Closing the gear room of a small steering servo, this top sits at z = 0 on a 27×12.1 mm case, whose round-ended lip is 0.7 mm high and 5.45 mm in radius about x = ±7.45; four 1.2 mm screws rise 3.4 mm into it at x = ±12.15, y = ±4.7. It holds a 6×10×2.5 mm bearing (x = -7.45, underside z = 6.9, 210 N sideways) and two 2.4 mm flanged bushes with 1.55 mm shanks, one at x = -0.7, z = 6.95 under 160 N, the other at x = 5, z = 4.35. The 1.5 mm shafts in them reach past the shanks, to z = 8.6 and z = 6.15. A 10.32 mm gear turns under the bearing from z = 3.9 to 6.6, and 9.5 mm wheels turn under the bushes up to z = 3.65. The chassis needs four open-ended 4.4 mm holes on 34×5.6 mm, seated at z = 2.2. The gear's shaft leaves through the roof. Expect dust and knocks; 10,000 a year.

The hard spot is between the bearing and the nearer bush: 6.75 mm of centre distance, less the two seats' radii, leaves 0.565 mm of material with 160 N pushing beside it. I choose PBT with 30 % glass, injection moulded, and gate it through a disc in the shaft hole so the melt flows outwards and no weld line lands in that web. A cross rib 0.8 mm thick ties the bush's boss to both side walls, with 0.4 mm radii at its roots.

Beside the 10.32 mm gear the walls are about 0.7 mm thick, with 0.15 mm of room round the tips. The gear room has round ends, which leaves solid corners for the screws' 1 mm pilot holes. The mounting lugs are 2 mm thick and blend into the end walls.

Bearing seat, bush seats, shaft hole and the rebate for the lip are cut in one set-up after moulding, since they set the gears' centres. The rebate has 0.02 mm of play all round.

The model, in CadQuery:

```python
"""Top case. The seam with the case below, z = 0 in the brief, is at z = 18.1 here."""

import math
import cadquery as cq

LENGTH, WIDTH, HEIGHT = 27, 12.1, 27.7
CORNER = 0.8
DRAFT = 0.6  # degrees
LEAN = math.tan(math.radians(DRAFT))
TOP_SEAM = 18.1
BEVEL_X, BEVEL_Z, BEVEL_BLEND, ROOF_EDGE = 10, 25.5, 1.5, 0.75
BOSS_Z, BOSS_R, BOSS_FOOT_Z, BOSS_FOOT_R, BOSS_EDGE = 28.2, 5.45, 25.5, 5.9, 0.4
LUG_SPAN, LUG_Z, LUG_T, LUG_BLEND = 37.6, 20.3, 2, 0.5
LUG_HOLE, LUG_PITCH, LUG_GAUGE, LUG_MOUTH = 4.4, 34, 5.6, 2.8
WALL = 1
ROOM_R = WIDTH / 2 - WALL
LIP_R = 5.45
LIP_H = 0.7
LIP_PLAY = 0.02
SCREW_INSET = 1.35
SCREW_X, SCREW_Y = LENGTH / 2 - SCREW_INSET, WIDTH / 2 - SCREW_INSET
SCREW_HOLE, SCREW_PILOT, SCREW_PILOT_Z = 1.35, 1, 22.3
RIB_T = 0.8
DECK_Z = 16.8
PIN_BOSS_R, CROSS_RIB_Z, RIB_ROOT_R = 2.1, 24, 0.4
GEAR_ROOM = 0.15  # round the tips of the output gear
END_PLAY, GREASE = 0.1, 0.05  # over the topmost gear of a stack, and under each gear
GRIP = 0.01
EDGE, LEAD_IN = 0.1, 0.3
FINE, COARSE = 0.2, 0.3  # modules
SHIFT = 0.3
MOTOR_PINION_N, FIRST_WHEEL_N = 10, 47
THIRD_PINION_N, OUTPUT_N = 12, 33
OUTPUT_X = -(LENGTH - WIDTH) / 2
MIDDLE_X = OUTPUT_X + COARSE * (THIRD_PINION_N + OUTPUT_N) / 2
MOTOR_X = MIDDLE_X + FINE * (MOTOR_PINION_N + FIRST_WHEEL_N) / 2
FIRST_L, SECOND_L, THIRD_L = 3.1, 2.9, 4.55  # over wheel and pinion
BUSH_FLANGE_T = 0.2
ROOF_SEAT_D, ROOF_SEAT_H = 2.38, 1.9
TOWER_H = 2.2
SECOND_HUB_H = 0.1
SECOND_JOURNAL_L = 2.2
FIRST_Z = DECK_Z + BUSH_FLANGE_T + GREASE
SECOND_Z = DECK_Z + TOWER_H + GREASE + SECOND_HUB_H
THIRD_Z = FIRST_Z + FIRST_L + GREASE
MIDDLE_BOSS_Z = THIRD_Z + THIRD_L + END_PLAY + BUSH_FLANGE_T
SECOND_BOSS_Z = SECOND_Z + SECOND_L + SECOND_JOURNAL_L + END_PLAY - ROOF_SEAT_H  # the seat's floor takes the shaft's end
UPPER_BEARING, UPPER_BEARING_Z = (6, 10, 2.5), 25
RING, RELIEF = 0.4, 0.15  # a shoulder touches one ring, and stands back from the other


def level(z, x=0):
    return cq.Workplane("XY", origin=(x, 0, z))


def corners():
    """The four case screws."""
    return level(TOP_SEAM).rarray(2 * SCREW_X, 2 * SCREW_Y, 2, 2)


def tip_d(module, teeth, shift):
    return module * (teeth + 2 + 2 * shift)


def gear_room(radius):
    """The round-ended plan of the gear room."""
    return level(TOP_SEAM).slot2D(-2 * OUTPUT_X + 2 * radius, 2 * radius)


def turned(points):
    """A profile of (radius, z) points, revolved about the output shaft."""
    return (
        cq.Workplane("XZ", origin=(OUTPUT_X, 0, 0))
        .polyline(points)
        .close()
        .revolve(360, (0, 0, 0), (0, 1, 0))
    )


bore, outside, width = UPPER_BEARING
seat_top, ceiling = UPPER_BEARING_Z + width, HEIGHT - WALL

plan = cq.Sketch().rect(LENGTH, WIDTH).vertices().fillet(CORNER).reset()
side = (
    cq.Sketch()
    .polygon([
        (-LENGTH / 2, LUG_Z), (LENGTH / 2, LUG_Z), (LENGTH / 2, BEVEL_Z), (BEVEL_X, HEIGHT),
        (-BEVEL_X, HEIGHT), (-LENGTH / 2, BEVEL_Z), (-LENGTH / 2, LUG_Z),
    ])
    .vertices(">Y")
    .fillet(BEVEL_BLEND)
    .reset()
)
case = (
    level(LUG_Z)
    .placeSketch(plan)
    .extrude(HEIGHT - LUG_Z, taper=DRAFT)
    .intersect(cq.Workplane("XZ").placeSketch(side).extrude(WIDTH, both=True))
)
roof = case.faces().filter(lambda f: f.normalAt().z > 0.5)
case = roof.edges("(not |Y) or <X or >X").fillet(ROOF_EDGE)
case = case.union(level(LUG_Z).placeSketch(plan).extrude(TOP_SEAM - LUG_Z, taper=DRAFT))

# Boss round the output shaft
boss = (
    turned([(0, BOSS_FOOT_Z), (BOSS_FOOT_R, BOSS_FOOT_Z), (BOSS_R, BOSS_Z), (0, BOSS_Z)])
    .faces(">Z")
    .edges()
    .fillet(BOSS_EDGE)
)
case = case.union(boss)

# Upright lugs, each with two open holes and a blend into the end wall
lugs = (
    cq.Sketch()
    .rect(LUG_SPAN, WIDTH)
    .vertices()
    .fillet(CORNER)
    .reset()
    .rarray(LUG_PITCH, LUG_GAUGE, 2, 2)
    .circle(LUG_HOLE / 2, mode="s")
    .reset()
    .rarray(LUG_SPAN, LUG_GAUGE, 2, 2)
    .rect(LUG_SPAN - LUG_PITCH, LUG_MOUTH, mode="s")
    .reset()
    .clean()
)
case = case.union(level(LUG_Z).placeSketch(lugs).extrude(LUG_T, taper=DRAFT))
blend_x, blend_z = LENGTH / 2 - LEAN * (LUG_T + LUG_BLEND), LUG_Z + LUG_T
blend_mid = LUG_BLEND * (1 - math.sqrt(0.5))
blend = (
    cq.Workplane("XZ")
    .moveTo(blend_x - CORNER, blend_z)
    .lineTo(blend_x + LUG_BLEND, blend_z)
    .threePointArc((blend_x + blend_mid, blend_z + blend_mid), (blend_x, blend_z + LUG_BLEND))
    .lineTo(blend_x - CORNER, blend_z + LUG_BLEND)
    .close()
    .extrude(WIDTH / 2 - CORNER / 2, both=True)
)
case = case.union(blend).union(blend.mirror("YZ"))

# Gear room, its ceiling one wall under the roof
room_side = (
    cq.Workplane("XZ")
    .polyline([
        (-LENGTH / 2, TOP_SEAM), (LENGTH / 2, TOP_SEAM), (LENGTH / 2, BEVEL_Z - 1.3 * WALL),
        (BEVEL_X - WALL / 2, ceiling), (OUTPUT_X, ceiling), (OUTPUT_X, MIDDLE_BOSS_Z),
        (-LENGTH / 2, MIDDLE_BOSS_Z),
    ])
    .close()
    .extrude(WIDTH, both=True)
)
room = gear_room(ROOM_R + RELIEF / 2).extrude(HEIGHT - TOP_SEAM, taper=DRAFT).intersect(room_side)
case = case.cut(room)

# Bearing housing and two bosses, tied by ribs to each other and to the walls
housing = (
    cq.Sketch()
    .push([(OUTPUT_X, 0)])
    .circle(outside / 2 + RIB_T)
    .reset()
    .push([(MIDDLE_X, 0)])
    .circle(PIN_BOSS_R)
    .rect(RIB_T, WIDTH - WALL)
    .reset()
    .push([((MIDDLE_X + MOTOR_X) / 2, 0)])
    .rect(MOTOR_X - MIDDLE_X, RIB_T)
    .reset()
    .clean()
)
case = case.union(level(MIDDLE_BOSS_Z).placeSketch(housing).extrude(ceiling - MIDDLE_BOSS_Z))
flanks = case.faces("|X").filter(lambda f: abs(f.Center().x - MIDDLE_X) < RIB_T)
case = flanks.edges().filter(lambda e: e.Center().z > MIDDLE_BOSS_Z + EDGE).fillet(RIB_ROOT_R)
case = case.union(
    level(ceiling, MOTOR_X).circle(PIN_BOSS_R).extrude(SECOND_BOSS_Z - ceiling, taper=DRAFT)
)
case = case.union(
    level(ceiling, MOTOR_X).rect(RIB_T, WIDTH - WALL).extrude(CROSS_RIB_Z - ceiling)
)

# Room for the output gear, bearing seat and shaft hole
room_r, seat_r = tip_d(COARSE, OUTPUT_N, -SHIFT) / 2 + GEAR_ROOM, (outside - GRIP) / 2
case = case.cut(turned([
    (0, TOP_SEAM), (room_r + LEAN * (MIDDLE_BOSS_Z - TOP_SEAM), TOP_SEAM), (room_r, MIDDLE_BOSS_Z),
    (seat_r + EDGE, MIDDLE_BOSS_Z), (seat_r, MIDDLE_BOSS_Z + LEAD_IN), (seat_r, seat_top),
    (outside / 2 - RING, seat_top), (outside / 2 - RING, seat_top + EDGE), (bore / 2 + RELIEF, seat_top + EDGE),
    (bore / 2 + RELIEF, BOSS_Z), (0, BOSS_Z),
]))

# Rebate for the deck's lip, seats for the bushes and pilots for the screws
case = case.cut(gear_room(LIP_R + LIP_PLAY).extrude(LIP_H + END_PLAY))
for x, z in ((MIDDLE_X, MIDDLE_BOSS_Z), (MOTOR_X, SECOND_BOSS_Z)):
    case = case.cut(level(z, x).circle(ROOF_SEAT_D / 2).extrude(ROOF_SEAT_H))
case = case.cut(corners().circle(SCREW_PILOT / 2).extrude(SCREW_PILOT_Z - TOP_SEAM))
case = case.cut(corners().circle(SCREW_HOLE / 2).extrude((SCREW_HOLE - SCREW_PILOT) / 2, taper=45))

result = case
```
